The camera head of a small robot car turns on a servo that stands shaft down. Its horn stays still, and this part ties the horn to the car's deck. Datum: the pan axis at the deck's upper face, x toward the tail.

The deck is 3 mm thick. It has a 17 mm opening on the axis and 2.2 mm holes at x = -18 and 8.6, y = ±15.5, for M2 screws. The horn is a cross with a 7 mm hub, 16.4 mm over its arms, which are 4.4 wide and 1.5 thick. Its lower face belongs at z = 1.5. It has 1.9 mm holes 6 mm from the axis for 1.7 x 6 tapping screws, and an M2 screw with a 4 mm head enters its middle from below.

Above z = 5.7 the servo's nose sweeps a radius of 8.8 mm. Its case turns above z = 10, and the yoke above z = 11.7. Stalled, the servo twists with 0.15 N m. Fingers should be kept off the horn. 3,000 a year, indoors.

The twist is the main load. I let the cross horn into a seat 1.1 mm deep, so that its arms also bear on the walls, and hold it with two tapping screws. If they took all of it they would see 0.15 / 0.012 = 12.5 N each.

A 2.6 mm plate is too thin for those screws. Two bosses therefore hang 3.5 mm below it, inside the deck's opening, with 0.6 mm to spare at its edge. Nylon suits their threads, and a small injection mould forms seat, bosses and ring in one piece.

The plate measures 32 x 36.6 mm, enough to surround the four M2 holes. Their heads sink in and bear on 1.3 mm of material. A 4.6 mm hole on the axis passes the horn's middle screw.

The ring shields the horn. It is 21 mm across and 1.4 mm thick, stays outside the sweep of the servo's nose and ends at 9.4 mm, 0.6 mm below the servo's case.

CAD program (FreeCAD, mm):

```python
"""Head base."""

import math

import FreeCAD as App
import Part
from FreeCAD import Vector

DRAFT = 1
M2_CLEAR = 2.2
TAP_PILOT = 1.35
RUN = 0.2
HORN_HUB_D = 7
CROSS_SPAN, CROSS_W, CROSS_SCREW_R, CROSS_BOSS_D, CROSS_BOSS_H = 16.4, 4.4, 6, 3.8, 3.5
BASE_X, BASE_L, BASE_W, BASE_T, BASE_FLOOR = -4.7, 32, 36.6, 2.6, 1.5
BASE_PITCH_X, BASE_PITCH_Y, BASE_SINK_D, BASE_SEAT = 26.6, 31, 4.2, 1.3
RING_D, RING_H, RING_WALL = 21, 9.4, 1.4
SIDES = (-1, 1)


def section(points):
    """Half a section of (radius, z), to be revolved about z."""
    corners = [Vector(r, 0, z) for r, z in points]
    return Part.Face(Part.makePolygon(corners + corners[:1]))


def rounded_box(length, width, height, radius, x=0.0, z=0.0):
    """A box centred on (x, 0) that stands on z, with rounded upright edges."""
    box = Part.makeBox(length, width, height, Vector(x - length / 2, -width / 2, z))
    upright = [e for e in box.Edges if e.BoundBox.ZLength > height / 2]
    return box.makeFillet(radius, upright)


def horn_cross(z, height, more=0.0):
    """The trimmed cross horn, grown by more, from z up."""
    hub = Part.makeCylinder(HORN_HUB_D / 2 + more, height, Vector(0, 0, z))
    span, width = CROSS_SPAN + 2 * more, CROSS_W + 2 * more
    arms = [
        rounded_box(span, width, height, 1.2 + more, z=z),
        rounded_box(width, span, height, 1.2 + more, z=z),
    ]
    return hub.multiFuse(arms).removeSplitter()


BASE_SCREWS = [(BASE_X + i * BASE_PITCH_X / 2, j * BASE_PITCH_Y / 2) for i in SIDES for j in SIDES]

inner = RING_D / 2 - RING_WALL
base = rounded_box(BASE_L, BASE_W, BASE_T, 2.5, x=BASE_X)
ring = section([(inner, BASE_T), (RING_D / 2 + 0.15, BASE_T), (RING_D / 2, RING_H), (inner + 0.15, RING_H)])
base = base.fuse(ring.revolve(Vector(0, 0, 0), Vector(0, 0, 1), 360))

# Seat of the cross horn, a hole for its centre screw, and two bosses for its tapping screws that hang in the deck's opening
base = base.cut(horn_cross(BASE_FLOOR, BASE_T - BASE_FLOOR, RUN / 2))
boss_tip_r = CROSS_BOSS_D / 2 - CROSS_BOSS_H * math.tan(math.radians(DRAFT))
bosses = [
    Part.makeCone(boss_tip_r, CROSS_BOSS_D / 2, CROSS_BOSS_H, Vector(0, side * CROSS_SCREW_R, -CROSS_BOSS_H))
    for side in SIDES
]
base = base.multiFuse(bosses).removeSplitter()

holes = [
    Part.makeCylinder(d / 2, 2 * CROSS_BOSS_H, Vector(0, y, -CROSS_BOSS_H))
    for y, d in [(0, 4.6), *[(side * CROSS_SCREW_R, TAP_PILOT) for side in SIDES]]
]
for x, y in BASE_SCREWS:
    holes.append(Part.makeCylinder(M2_CLEAR / 2, BASE_T, Vector(x, y, 0)))
    holes.append(Part.makeCylinder(BASE_SINK_D / 2, BASE_T - BASE_SEAT, Vector(x, y, BASE_SEAT)))
for hole in holes:
    base = base.cut(hole)

result = base.removeSplitter()
Part.show(result)
```
